The push rod of our actuator is guided at two places: a fixed bush in front, and a ring on the ball nut at the rear. This note is about the ring.

Datum is the nut's front shoulder.

- Nut: 34 mm round from 15 to 31 mm behind the shoulder, then a 37 mm rim. Another guide fills the space in front of 15 mm.
- Tube: four anodised aluminium rails, 6 mm wide, on a 40.3 mm circle. At assembly the ring enters them blind, front end first.
- At full stroke the bush's front edge is 23 mm ahead of the shoulder and the eye's pin 359 mm ahead. Any side load on the eye therefore tips the rod hard against the ring.

It slides at 10 mm/s in grease, 9 km in its life, and must not jam between -25 and 70 °C. Quantity: one per actuator, 30,000 a year.

At full stroke the two guides are close together and the eye is far out. Every newton of side load at the eye puts 336 / 54 = 6.2 N on the ring's rear edge. So the ring is 15.8 mm long and fills its 16 mm seat up to the rim; a shorter one that ended earlier would raise that force.

Acetal slides well on anodised aluminium and doesn't scratch it. I turn the ring from tube in one chucking, so that bore and outside run true to each other, which the rod's alignment depends on.

The outside is 40.05 mm, 0.25 mm under the rails. Between 20 and 70 °C acetal grows about 40 x 50 x 0.000086 = 0.17 mm more than the aluminium, so some play is left when hot. The bore is 34.04 mm, a close sliding fit on the nut. A bevel 1.5 mm long on the front edge finds the rails at assembly.

The part in CadQuery (millimetres):

```python
"""Guide ring. The rod's rear bearing, at the far end of the ball nut; its front edge leads it into the tube's rails.

z = 0 is the ring's front end, 15.1 mm behind the nut's front shoulder; z points to the rear.
"""

import cadquery as cq

RAIL_D = 40.3
BALL_NUT_D = 34
BALL_NUT_L = 33
BALL_NUT_RIM = 2
GUIDE_L = 15
RING_D, RING_BORE, RING_L = RAIL_D - 0.25, BALL_NUT_D + 0.04, BALL_NUT_L - BALL_NUT_RIM - GUIDE_L - 0.2


def turned(*points):
    """A solid of revolution about z through (diameter, z) points."""
    return (
        cq.Workplane("XZ")
        .polyline([(d / 2, z) for d, z in points])
        .close()
        .revolve(360, (0, 0), (0, 1))
    )


result = turned((RING_BORE, 0), (RING_D - 1, 0), (RING_D, 1.5), (RING_D, RING_L), (RING_BORE, RING_L))
```
